Each leg of a standing robot hides a square steel post, 40 x 40 x 2 mm. This plate joins the foot of the post to the frame of the base.
- Post: welded on top, centred, with a 3 mm fillet all round.
- Frame below: flat steel, 6 mm thick, with four M6 threads on a 60 mm square about the post's axis. Cap screws with 10 mm heads go in from above.
- Load: a push of 90 N at 1,008 mm above the frame, shared by two posts, so 45 N m on each.
- Water from washing before the powder coat must be able to drain from the post.
- Needed: 120 a year.

The moment pulls on two screws 60 mm from the other two: 45,000 / 60 = 750 N a pair, little for M6. The plate bends between the post's wall and the screws, 10 mm away. At 6 mm thick and 80 mm wide that is 750 × 10 / 480 = 16 MPa. Thickness is therefore set less by strength than by welding: a thin plate would pull out of flat and rock on the frame.

It is laser-cut from S235, which welds to the post without fuss. The 80 mm square with 10 mm corners leaves 10 mm outside each hole centre. The 6.6 mm holes allow for weld distortion, and the screw heads, out at the corners, stay over 7 mm off the weld. A 30 mm bore in the middle, smaller than the post's 36 mm inside, lets the wash water out.

The model, in CadQuery:

```python
"""Foot flange."""

import cadquery as cq

CLEAR = {2: 2.4, 2.5: 2.9, 3: 3.4, 4: 4.5, 5: 5.5, 6: 6.6}
PLATE = 6
FLANGE, FLANGE_HOLES, FLANGE_BORE = 80, 60, 28
hole = CLEAR[6]

result = (
    cq.Workplane("XY")
    .rect(FLANGE, FLANGE)
    .extrude(PLATE)
    .edges("|Z")
    .fillet(10)
    .faces(">Z")
    .workplane(origin=(0, 0, PLATE))
    .hole(FLANGE_BORE + 2)  # 30 mm across, lets the wash water out
    .faces(">Z")
    .workplane(origin=(0, 0, PLATE))
    .rarray(FLANGE_HOLES, FLANGE_HOLES, 2, 2)
    .hole(hole)
)
```
